- Clamps the outer rings of two bearing pairs in their block, at the driven end of two feed screws.
- Datum: base plate surface, midway between the screws.
- Screw axes at y ±32, z 14. The rings are 17 mm outside and stand 0.5 mm out of the block.
- On each screw a 9 mm spacer turns inside the cap, and a lock nut 13.5 mm across its corners sits 5 mm behind the bearings.
- The block offers M3 threads, 6 deep, at y ±20.5 and ±43.5, z 14.
- Each screw pushes rearward with 49 N, and with up to 230 N for a moment when its carriage runs into a buffer.
- Room: 5 mm cables run at y ±52, with their near sides at y ±49.5, and the base plate lies below.
- 10 a year.

One flat plate of 6061, 98 × 22 × 5 mm, serves both screws and is milled in one clamping. Its two 14 mm holes decide most of it: they overlap each 17 mm ring by 1.5 mm, yet let the 13.5 mm lock nut pass.

Each ring has an M3 screw 11.5 mm to either side, so the clamping force is even. A 10 mm screw spends 5 mm in the plate, 0.5 mm in the gap and 4.5 mm in the block's thread. Because the rings stand proud, the plate rests on them and not on the block.

The weakest section is beside the large hole, with 8 mm of width left. There 230 N over a 23 mm span give 230 × 23 / 4 / 33 = 40 MPa. Tightening loads the plate more, because it bridges the gap: 0.4 N m give about 670 N in an M3 screw, and the two beside a ring give at most 1340 × 23 / 4 / 33 = 233 MPa, where 6061-T6 yields at 276 MPa. So 5 mm is strong enough if the screws are tightened to 0.4 N m and no further; their 1340 N still hold the rings against the 230 N. The ends keep 0.5 mm from the cables.

The model, in FreeCAD:

```python
"""Bearing cap."""

import FreeCAD as App
import Part
from FreeCAD import Vector

SCREW_Y, SCREW_Z = 32, 14
SCREW_SIDES = (SCREW_Y, -SCREW_Y)
END_HALF = 47
LIP_D = 14
CAP_T = 5
CAP_H = 22
CAP_REACH = 11.5
CAP_HOLES = [(y + s * CAP_REACH, SCREW_Z) for y in SCREW_SIDES for s in (-1, 1)]
CLEAR = {1.6: 1.8, 2: 2.4, 3: 3.4, 4: 4.5}

X = Vector(1, 0, 0)
cap_w = 2 * END_HALF + 4

cap = Part.makeBox(CAP_T, cap_w, CAP_H, Vector(0, -cap_w / 2, SCREW_Z - CAP_H / 2))
corners = [
    e for e in cap.Edges
    if e.BoundBox.XLength > CAP_T / 2
]
cap = cap.makeFillet(3, corners)

holes = [
    Part.makeCylinder(LIP_D / 2, CAP_T + 2, Vector(-1, y, SCREW_Z), X)
    for y in SCREW_SIDES
]
holes += [
    Part.makeCylinder(CLEAR[3] / 2, CAP_T + 2, Vector(-1, y, z), X)
    for y, z in CAP_HOLES
]
cap = cap.cut(holes)

result = cap
Part.show(result)
```
